A syringe plunger has to push and pull an M3 pin in a toy robot arm, and this is the lower of two plates that join them. From the pin, the plunger's thumb disc, 14 mm across and 1.2 mm thick, stands square to the plates with its middle 10.5 mm behind. The plunger's shaft is a cross of 0.8 mm ribs: one lies between the plates and keeps them 0.8 mm apart, the other stands upright through both. A 2.2 mm tapping screw comes down through the upper plate, 6 mm behind the pin, and has to hold in this one. No rib reaches in front of the disc, so a nylon washer on the screw, 5 mm across and 0.8 mm thick, keeps the plates apart there. The pair carries 17 N of push and 11 N of pull. There are three in each arm, so 60,000 a year.

The plunger can't be drilled or glued, so the plate catches its thumb disc in a T-shaped slot. The cross-bar is 1.5 x 14.3 mm for the disc, and a 1.1 mm slit runs out to the rear for the upright rib. The plate simply slips onto the plunger from below.

I laser-cut it from 3 mm plywood. The body is 20 mm wide, with 2.85 mm of wood beside each end of the disc. On the pull, each strip carries 2.8 N about 5 mm off its middle: 14 N mm / 4.1 mm³ = 3.4 MPa. On the push, the disc bears on solid wood in front.

A nose 10 mm wide leads to the 3.3 mm pin hole, with over 3 mm of wood round it. The screw's pilot is 1.6 mm, so the thread bites, and it has about 3 mm of wood or more on both sides.

The part in OpenSCAD (millimetres):

```openscad
// Rod end bottom.

$fn = 96;

PLY = 3;
PLAY = 0.3;
PIVOT_HOLE = 3.3;
SMALL_PILOT = 1.6;  // drilled
DISC_T = 1.2;
RIB_T = 0.8;
RAM_DISC = 14;
BLOCK_W = 20;
BLOCK_R = 2.5;
DISC_SLOT_L = RAM_DISC + PLAY;
DISC_SLOT_W = DISC_T + PLAY;
RIB_SLIT = RIB_T + PLAY;
NOSE_W = 10;
ROD_BODY = 4.5;
ROD_REAR = 16;
ROD_SCREW = 6;
ROD_DISC = 10.5;
eps = 0.01;

module rounded_rectangle(w, h, r) {
    offset(r = r)
        square([w - 2 * r, h - 2 * r], center = true);
}

// T-slot for a plunger's thumb disc and the rib behind it.
module disc_slot(at, rear) {
    translate([-at, 0])
        square([DISC_SLOT_W, DISC_SLOT_L], center = true);
    translate([-rear - eps, -RIB_SLIT / 2])
        square([rear - at + eps, RIB_SLIT]);
}

screw_hole = SMALL_PILOT;

linear_extrude(height = PLY)
    difference() {
        union() {
            translate([-ROD_BODY / 2, 0])
                rounded_rectangle(NOSE_W + ROD_BODY, NOSE_W, BLOCK_R);
            translate([-(ROD_BODY + ROD_REAR) / 2, 0])
                rounded_rectangle(ROD_REAR - ROD_BODY, BLOCK_W, BLOCK_R);
        }
        disc_slot(ROD_DISC, ROD_REAR);
        circle(d = PIVOT_HOLE);
        translate([-ROD_SCREW, 0])
            circle(d = screw_hole);
    }
```
